A robot's upright joint has an oil-filled gear unit with a hole through it. A 40 mm cable loom passes through that hole and must stay dry. This part keeps oil and cables apart, and turns with the upper casting.

Heights are below the upper casting's seat face.

- Upper casting: 86 mm bore from 0 to 24 mm; three M6 threads on a 104 mm circle. Bore and threads open into the oil room below.
- A gear with an 88 mm bore spins round the part from 39 to 255 mm.
- A fixed lip seal for an 85 mm shaft, at 273 to 285 mm, is pushed on from below.
- Motion: ±170° at up to 100°/s.
- Fitting: it comes in from the side, then down over 295 mm. At the top of that move the casting's edge stands 47 mm from the axis on one side, midway between two of the threads.
- Number: 500 a year.

The loads are slight. What matters is a round, smooth surface for the lip and little wall between cables and gear. I turn it from 6061 aluminium tube and hard-anodise it by 30 µm, because bare aluminium would wear under the lip.

The outside is 85 mm, the seal's size, which leaves 1.5 mm to the spinning gear. With a 76 mm bore the wall is 4.5 mm, and the 40 mm loom has room to move. The lower end tapers, so that the lip slides on without being cut. The taper starts at 80.5 mm and is 6 mm long; a start at 82 mm would be 1.5 mm too wide for a lip of this size. At the top a collar of 85.94 mm centres the tube in the 86 mm bore.

A flange 120 mm across and 6 mm thick takes the three screws. It lies on flange sealant, and the screws go in with threadlocker, so that no oil creeps up past the collar or through the threads. One side is milled flat at 45 mm from the axis; round, it would catch the casting's edge on the way in. The bore's upper rim is chamfered by 3 mm for the cables.

The model, in build123d:

```python
"""Turret cable tube. Z points up along its axis, and the upper casting's seat face is at z = 385."""

import math
from dataclasses import dataclass, replace
from build123d import *

CUT = Mode.SUBTRACT
ASIDE = Mode.PRIVATE
PITCH = {3: 0.5, 4: 0.7, 5: 0.8, 6: 1, 8: 1.25, 10: 1.5, 12: 1.75, 16: 2, 20: 2.5, 24: 3}
CLEARANCE = {3: 3.4, 4: 4.5, 5: 5.5, 6: 6.6, 8: 9, 10: 11, 12: 13.5, 16: 17.5, 24: 25}
HEAD = {3: 5.5, 4: 7, 5: 8.5, 6: 10, 8: 13, 10: 16, 12: 18, 16: 24, 24: 36}  # ISO 4762
CENTRE = (0, 0)


def spot(way, at, level):
    """The point that lies at a level along an axis; at gives the two other coordinates in their order."""
    k = "XYZ".index(way[-1])
    return Vector(*at[:k], level, *at[k:])


def sense(way):
    return -1 if way[0] == "-" else 1


def heading(way):
    return spot(way, CENTRE, sense(way))


def polar(radius, angle, about=CENTRE):
    return about[0] + radius * math.cos(math.radians(angle)), about[1] + radius * math.sin(math.radians(angle))


def bolt_circle(d, count, first=0, about=CENTRE):
    return [polar(d / 2, first + 360 * k / count, about) for k in range(count)]


@dataclass(frozen=True)
class Holes:
    """Like holes that start at a level, on a face that looks toward way."""

    way: str
    at: list
    level: float
    kind: str  # tap, clear, drill or ream
    size: float
    depth: float
    through: bool = False
    sink: float = 0  # height of the counterbore above the level
    sink_d: float = 0
    fine: float = 0  # pitch, if not coarse

    @property
    def pitch(self):
        return self.fine or PITCH[self.size]

    @property
    def d(self):
        return CLEARANCE[self.size] if self.kind == "clear" else self.size

    @property
    def drill_d(self):
        return round(self.d - (self.pitch if self.kind == "tap" else 0.2 if self.kind == "ream" else 0), 2)

    @property
    def drill_depth(self):
        return self.depth + (0 if self.through else 2.5 * self.pitch if self.kind == "tap" else 0.6 if self.kind == "ream" else 0)

    @property
    def counterbore(self):
        return self.sink_d or math.ceil(HEAD[self.size]) + 2

    def passing(self, level, depth, sink=0):
        """The clearance holes of the piece that is screwed down on these threads."""
        return replace(self, kind="clear", level=level, depth=depth, through=True, sink=sink, sink_d=0)


def corners(points):
    """An outline through corners (u, v) or (u, v, radius): for each, where its arc starts, passes and ends."""
    path = []
    for before, here, after in zip(points[-1:] + points[:-1], points, points[1:] + points[:1]):
        p = complex(*here[:2])
        if len(here) == 2:
            path.append((p, None, p))
            continue
        a, b = ((q - p) / abs(q - p) for q in (complex(*before[:2]), complex(*after[:2])))
        half = math.acos((a * b.conjugate()).real) / 2
        leg = here[2] / math.tan(half)
        path.append((p + a * leg, p + (a + b) / abs(a + b) * here[2] * (1 / math.sin(half) - 1), p + b * leg))
    return path


def oblong(u0, u1, v0, v1, radius=0):
    return corners([(u, v, radius) if radius else (u, v) for u, v in ((u0, v0), (u1, v0), (u1, v1), (u0, v1))])


def sketch(axis, path, level):
    point = lambda p: spot(axis, (p.real, p.imag), level)
    lines = []
    for (start, middle, end), (following, _, _) in zip(path, path[1:] + path[:1]):
        if middle is not None:
            lines.append(Edge.make_three_point_arc(point(start), point(middle), point(end)))
        if abs(following - end) > 1e-6:
            lines.append(Edge.make_line(point(end), point(following)))
    return Face(Wire(lines))


def pad(axis, path, start, end, mode=Mode.ADD, draft=0, edge=0, foot=0):
    """Extrudes an outline from one level to another; edge and foot round its far and near rim."""
    face, run = sketch(axis, path, start), spot(axis, CENTRE, end - start)
    if face.normal_at().dot(run) < 0:
        face = sketch(axis, [arc[::-1] for arc in path[::-1]], start)
    solid = Solid.extrude_taper(face, run, draft) if draft else Solid.extrude(face, run)
    for radius, side in ((edge, -1), (foot, 0)):
        if radius:
            solid = solid.fillet(radius, solid.edges().group_by(Axis((0, 0, 0), run))[side])
    if mode != ASIDE:
        add(solid, mode=mode)
    return solid


def spun(axis, profile, at=(CENTRE,), mode=Mode.ADD):
    """Revolves a profile of (radius, level) or (radius, level, fillet) about an axis, at each place."""
    solid = Solid.revolve(sketch("Y", corners(profile), 0), 360, Axis.Z)
    solids = [solid.moved(Plane(spot(axis, place, 0), z_dir=heading(axis)).location) for place in at]
    if mode != ASIDE:
        add(solids, mode=mode)
    return solids[0]


def drill(*patterns):
    for h in patterns:
        r, core = h.d / 2, h.drill_d / 2
        profile = [(0, h.sink), (h.counterbore / 2, h.sink), (h.counterbore / 2, 0), (r, 0)] if h.sink else [(0, 1), (r, 1)]
        if h.through:
            profile += [(r, -h.depth - 1), (0, -h.depth - 1)]
        else:
            profile += [*{"tap": [(r, -h.depth), (core, -h.depth)], "ream": [(r, -h.drill_depth)]}.get(h.kind, []), (core, -h.drill_depth), (0, -h.drill_depth - 0.6 * core)]
        spun(h.way[-1], [(radius, h.level + sense(h.way) * z) for radius, z in profile], h.at, CUT)


TURRET_TOP = 385
TUBE_1_THREADS = Holes("+Z", bolt_circle(104, 3, 60), TURRET_TOP, "tap", 6, 24, True)
TUBE_1_PROFILE = [(38, 94), (39.5, 92), (40.25, 92), (42.5, 98), (42.5, 355), (42.97, 357), (42.97, TURRET_TOP), (60, TURRET_TOP), (60, TURRET_TOP + 6), (41, TURRET_TOP + 6), (38, TURRET_TOP + 3)]
TUBE_1_FLAT = 45  # lets the flange pass the upper casting's edge
TUBE_1_HOLES = TUBE_1_THREADS.passing(TURRET_TOP + 6, 6)


def turned(axis, profile, *holes):
    with BuildPart() as piece:
        spun(axis, profile)
        drill(*holes)
    return piece.part


with BuildPart() as tube:
    add(turned("Z", TUBE_1_PROFILE, TUBE_1_HOLES))
    pad("X", oblong(-70, 70, TURRET_TOP - 1, TURRET_TOP + 10), TUBE_1_FLAT, 70, CUT)

result = tube.part
```
